- Joins a robot's forearm tube to the reducer that rolls it. Distances are outward from the reducer's output face.
- Output: 104 mm outside diameter, twelve M6 threads on an 86 mm circle. Its fixed case ends at −6 mm.
- The fixed elbow round it has a 145 mm bore and ends at 6 mm.
- Tube: seats at 20 mm on a 176 mm face, with sixteen M6 screws on a 143 mm circle. Its 104 mm spigot reaches back to 16.5 mm.
- A 32 mm cable sleeve passes through the middle. Its 56 mm flange sits at 16 mm, with three M4 on a 45 mm circle.
- Output and tube each have a hole for half a diamond pin, 4 × 12 mm and 6 × 16 mm. Both holes lie on one radius, each on its part's screw circle and midway between two screws.
- A 6 mm gauge key finds the roll's zero. Its slot in the elbow's end lies a quarter turn clockwise from the pins, seen from the tube.
- 580 N m bending, 395 N m torque. Mass counts. 400 a year.

The output is narrow and deep in the elbow, while the tube is wide and outside it. A stepped disc bridges the two: a 116 mm boss inside the elbow's bore, then a 176 mm rim, 12 mm thick, that clears the elbow by 2 mm.

I turn it from 6061 to save mass. A 104 mm recess at each end, 4 mm deep, centres the output and the tube.

The inner screws decide strength. At 10 kN each, friction holds 12 × 10,000 × 0.12 × 0.043 = 619 N m, more than the 395 N m torque. Bending adds 4 × 580/(12 × 0.086) = 2.2 kN on the worst screw. Their heads are sunk 6.5 mm, since the tube's end comes within 0.5 mm of the floor. A diamond pin on either side sets the angle.

The model, in build123d:

```python
"""J4 flange, on the forearm's roll axis. z runs outward; the reducer's output face, the brief's zero, lies at z = 140."""

import math
from types import SimpleNamespace as Sizes
from typing import NamedTuple
from build123d import *

STOCK = 3  # machining allowance on castings
PITCH = {3: 0.5, 4: 0.7, 5: 0.8, 6: 1, 8: 1.25, 10: 1.5, 12: 1.75}
TAP_DRILL = {3: 2.5, 4: 3.3, 5: 4.2, 6: 5, 8: 6.8, 10: 8.5, 12: 10.2}
CLEAR = {3: 3.4, 4: 4.5, 5: 5.5, 6: 6.6, 8: 9, 10: 11, 12: 13.5}
WAYS = {"+X": (1, 0, 0), "-X": (-1, 0, 0), "+Y": (0, 1, 0), "-Y": (0, -1, 0), "+Z": (0, 0, 1), "-Z": (0, 0, -1)}
CENTRE = (0, 0)


def polar(r, angle, about=CENTRE):
    return (about[0] + r * math.cos(math.radians(angle)), about[1] + r * math.sin(math.radians(angle)))


def ring(pcd, count, start=0, about=CENTRE):
    return [polar(pcd / 2, start + 360 * k / count, about) for k in range(count)]


def corners(wide, high, about=CENTRE, r=0):
    """A rectangle's corners, rounded by r (chamfered, if negative)."""
    return [(about[0] + i * wide / 2, about[1] + j * high / 2, *([r] if r else [])) for i, j in ((-1, -1), (1, -1), (1, 1), (-1, 1))]


class Top(NamedTuple):
    """An open face."""
    name: str
    way: str
    at: float
    wide: float
    high: float
    spot: tuple = CENTRE
    stock: float = STOCK


class Pocket(NamedTuple):
    """A flat floor between walls."""
    name: str
    way: str
    at: float
    wide: float
    high: float
    spot: tuple = CENTRE
    stock: float = STOCK
    r: float = 11


class Bore(NamedTuple):
    """A round seat; lead is the chamfer at its mouth, and marks it as a fit."""
    name: str
    way: str
    at: float
    d: float
    deep: float
    spot: tuple = CENTRE
    cored: float = 0
    lead: float = 0
    fit: bool = False  # a fit whose mouth is too narrow for a chamfer


class Slot(NamedTuple):
    """A straight cut as wide as its cutter."""
    name: str
    way: str
    at: float
    start: tuple
    end: tuple
    wide: float
    stock: float


class Spigot(NamedTuple):
    """A round register that stands on a face."""
    name: str
    way: str
    at: float
    d: float
    high: float
    outer: float
    lead: float = 0.5


class Holes(NamedTuple):
    """Drilled holes; with thread, d is the screw's size and deep the thread's length."""
    name: str
    way: str
    at: float
    spots: list
    d: float
    deep: float
    thread: float = 0
    through: bool = False
    sink: tuple = ()
    ream: bool = False
    passage: float = 0  # drilled on to this depth
    jig: bool = False  # too deep in the piece for the mill's chuck
    turn: float = 0  # of a diamond pin in it

    @property
    def drill(self):
        return self.d if not self.thread else TAP_DRILL[self.d] if self.thread == PITCH.get(self.d) else self.d - self.thread

    @property
    def drilled(self):
        return self.passage or self.deep + (1 if self.through else 3 * self.thread + self.ream)


def tapped(name, way, at, spots, size, deep, **more):
    return Holes(name, way, at, spots, size, deep, PITCH[size], **more)


def passing(name, way, at, spots, size, deep, **more):
    return Holes(name, way, at, spots, CLEAR[size], deep, through=True, **more)


def doweled(way, at, spot, dowel, **more):
    """A blind H7 hole for half of a clocking dowel."""
    return Holes("dowel", way, at, [spot], dowel[0], dowel[1] / 2 + 0.5, ream=True, **more)


def zero_mark(axis, way, at, start, end, deep):
    """One of two slots that take one gauge key when the axis stands at its zero."""
    return Slot(f"{axis} zero mark", way, at, start, end, ZERO_KEY, deep)


ZERO_KEY = 6
FOREARM_DOWEL = (6, 16)
SMALL_DOWEL = (4, 12)
SHG32 = Sizes(d=142, spigot=118, pilot=104, hollow=36, shaft=48, end=42, back=86, seat=112, head=124, front=134, face=140, ratio=80,
              case_holes=ring(132, 12, 15), out_holes=ring(86, 12, 15), pulley_holes=ring(42, 6), case_pin=(66, 0), out_pin=(43, 0))
J4_FLANGE = Sizes(d=176, boss=116, back=136, disc=148, face=160, register=104, floor=156, holes=ring(143, 16, 11.25), pin=(71.5, 0))
SLEEVE = Sizes(d=32, bore=25, flange=56, thick=4, end=14, holes=ring(45, 3, 30), limiter=6)
J4_FLANGE_TURNED = [(SLEEVE.d / 2 + 0.1, SHG32.face), (SHG32.pilot / 2, SHG32.face), (SHG32.pilot / 2, J4_FLANGE.back, -0.5), (J4_FLANGE.boss / 2, J4_FLANGE.back, -0.5),
                    (J4_FLANGE.boss / 2, J4_FLANGE.disc), (J4_FLANGE.d / 2, J4_FLANGE.disc, -1), (J4_FLANGE.d / 2, J4_FLANGE.face, -1),
                    (J4_FLANGE.register / 2, J4_FLANGE.face, -0.5), (J4_FLANGE.register / 2, J4_FLANGE.floor), (SLEEVE.d / 2 + 0.1, J4_FLANGE.floor, -0.5)]
J4_FLANGE_CUTS = [
    passing("to the reducer", "+Z", J4_FLANGE.floor, SHG32.out_holes, 6, J4_FLANGE.floor - SHG32.face, sink=(11, 6.5)),
    tapped("forearm tube", "+Z", J4_FLANGE.face, J4_FLANGE.holes, 6, J4_FLANGE.face - J4_FLANGE.disc, through=True),
    tapped("cable sleeve", "+Z", J4_FLANGE.floor, SLEEVE.holes, 4, 8),
    doweled("+Z", J4_FLANGE.face, J4_FLANGE.pin, FOREARM_DOWEL),
    zero_mark("J4", "+Z", J4_FLANGE.disc - 0.5, (0, -J4_FLANGE.d / 2 - 5), (0, 1 - J4_FLANGE.d / 2), J4_FLANGE.face - J4_FLANGE.disc + 0.5),
    doweled("-Z", SHG32.face, SHG32.out_pin, SMALL_DOWEL),
]


def point(way, at, spot=CENTRE):
    u, v = spot[:2]
    return Vector({"X": (at, u, v), "Y": (u, at, v), "Z": (u, v, at)}[way[1]])


def seat(way, at=0, spot=CENTRE):
    """A place on a face, with its z along way."""
    return Plane(point(way, at, spot), x_dir=(0, 1, 0) if way[1] == "X" else (1, 0, 0), z_dir=WAYS[way]).location


def shape(outline, place):
    """A face through corners (u, v); a third number rounds the corner, or chamfers it if negative."""
    turns = []
    for before, corner, after in zip(outline[-1:] + outline[:-1], outline, outline[1:] + outline[:1]):
        p, r = place(corner), corner[2] if len(corner) > 2 else 0
        a, b = (place(before) - p).normalized(), (place(after) - p).normalized()
        half = math.radians(a.get_angle(b)) / 2
        back = r / math.tan(half) if r > 0 else -r
        turns.append((p + a * back, p + (a + b).normalized() * (r / math.sin(half) - r) if r > 0 else None, p + b * back))
    edges = []
    for (start, middle, end), (following, _, _) in zip(turns, turns[1:] + turns[:1]):
        if (end - start).length > 1e-6:
            edges.append(Edge.make_line(start, end) if middle is None else Edge.make_three_point_arc(start, middle, end))
        if (following - end).length > 1e-6:
            edges.append(Edge.make_line(end, following))
    return Face(Wire(edges))


def sketch(outline, way="+Z", at=0):
    """An outline laid on a level, facing way."""
    face = shape(outline, lambda c: point(way, at, c))
    return face if face.normal_at().dot(Vector(WAYS[way])) > 0 else -face


def teardrop(a, ra, b, rb, way, at):
    """Two circles and their tangents."""
    heading = math.degrees(math.atan2(b[1] - a[1], b[0] - a[0]))
    spread = math.degrees(math.acos((ra - rb) / math.dist(a, b)))
    big = [point(way, at, polar(ra, heading + t, a)) for t in (spread, 180, -spread)]
    small = [point(way, at, polar(rb, heading + t, b)) for t in (-spread, 0, spread)]
    face = Face(Wire([Edge.make_three_point_arc(*big), Edge.make_line(big[2], small[0]), Edge.make_three_point_arc(*small), Edge.make_line(small[2], big[0])]))
    return face if face.normal_at().dot(Vector(WAYS[way])) > 0 else -face


def spin(profile, way="+Z", spot=CENTRE, mode=Mode.ADD):
    """Revolves a half section of (radius, level) about an axis."""
    revolve(shape(profile, lambda c: point(way, c[1], (spot[0] + c[0], spot[1]))), Axis(point(way, 0, spot), WAYS[way]), mode=mode)


def cutters(cut):
    """What a machined feature takes away."""
    if isinstance(cut, (Top, Pocket)):
        area = corners(cut.wide, cut.high, cut.spot, getattr(cut, "r", 0))
        return [Solid.extrude(sketch(area, cut.way, cut.at), Vector(WAYS[cut.way]) * (cut.stock + 0.5))]
    if isinstance(cut, Slot):
        return [Solid.extrude(teardrop(cut.start, cut.wide / 2, cut.end, cut.wide / 2, cut.way, cut.at), Vector(WAYS[cut.way]) * (cut.stock + 0.5))]
    r = cut.d / 2
    if isinstance(cut, Bore):
        mouth = [(r, -cut.lead), (r + cut.lead + 0.5, 0.5)] if cut.lead else [(r, 0.5)]
        profile, spots = [(0, 0.5), (0, -cut.deep), (r, -cut.deep), *mouth], [cut.spot]
    elif isinstance(cut, Spigot):
        profile, spots = [(r, 0), (cut.outer / 2, 0), (cut.outer / 2, cut.high + 1), (r - cut.lead - 1, cut.high + 1), (r, cut.high - cut.lead)], [CENTRE]
    else:
        tip = cut.drilled + cut.drill / 2 * math.tan(math.radians(20))
        core = [(r, -cut.deep), (cut.drill / 2, -cut.deep)] if cut.thread and not cut.through else []
        wall = [*core, (cut.drill / 2 if core else r, -cut.drilled), (0, -tip)]
        mouth = [(cut.sink[0] / 2, 0.5), (cut.sink[0] / 2, -cut.sink[1]), (r, -cut.sink[1])] if cut.sink else [(r, 0.5)]
        profile, spots = [(0, 0.5), *mouth, *wall], cut.spots
    tool = Solid.revolve(shape(profile, lambda c: Vector(c[0], 0, c[1])), 360, Axis.Z)
    return [seat(cut.way, cut.at, spot) * tool for spot in spots]


def machine(cuts):
    for cut in cuts:
        add(cutters(cut), mode=Mode.SUBTRACT)


profile = J4_FLANGE_TURNED
cuts = J4_FLANGE_CUTS

with BuildPart() as piece:
    spin(profile)
    machine(cuts)

result = piece.part
```
